A sweeper's side brush hangs on an arm that swings 45° about an upright axis. This flat piece stiffens the arm's top and limits its swing. Datum: the axis, with the arm pointing along 0°.

- It rings a steel boss, Ø30, on the axis.
- An upright web, 12 mm thick, is welded beneath it along 0°.
- A spring post, Ø10, stands 190 mm out along 0°; the spring pulls with 147 to 385 N.
- Two rubber stops, Ø26, stand 60 mm from the axis, at 155.4° and 249.6° with the arm fully out. The piece works between them.
- Torque against the outer stop: up to 47 N m.
- The left and right arms mirror each other; 200 pieces a year in all.

Ring, spring seat and stop finger all lie in one plane, so one laser-cut plate does the work of three pieces. It is S355, 8 mm thick, and forms the flange of a T with the web below.

A finger runs back past the boss to 68 mm from the axis. At 24 mm wide it leaves exactly 45° between the stops. It meets the rubber about 54.5 mm out, so 47 N m presses with 862 N. At the finger's root, 32 mm out, that bends it with 19 N m, or 25 MPa.

Round the boss the plate widens to over 50 mm, because the 30.3 mm hole takes out its middle. It then tapers toward the spring post's 10.2 mm hole and ends 14 mm beyond it. The outline is symmetric about the arm's line, so the same piece fits the other side.

The model, in CadQuery:

```python
"""Swing tail. The arm's flange, which rings the boss and runs on between the stops."""

import cadquery as cq

BOSS_D = 30
LIFT_T = 8
SPRING_R = 190
SPRING_POST_D = 10
STOP_R = 60
FINGER_W = 24

w = FINGER_W / 2
half = [(-STOP_R - 8, w, 5), (-32, w, 10), (-16, 28, 20), (SPRING_R + 14, 13, 10)]
outline = half + [(x, -y, r) for x, y, r in half[::-1]]

tail = cq.Workplane("XY").polyline([p[:2] for p in outline]).close().extrude(-LIFT_T)
for x, y, r in outline:
    tail = tail.edges(cq.selectors.NearestToPointSelector((x, y, -LIFT_T / 2))).fillet(r)

tail = (
    tail.faces(">Z").workplane(origin=(0, 0, 0))
    .hole(BOSS_D + 0.3)
    .faces(">Z").workplane(origin=(0, 0, 0))
    .pushPoints([(SPRING_R, 0)])
    .hole(SPRING_POST_D + 0.2)
)

result = tail
```
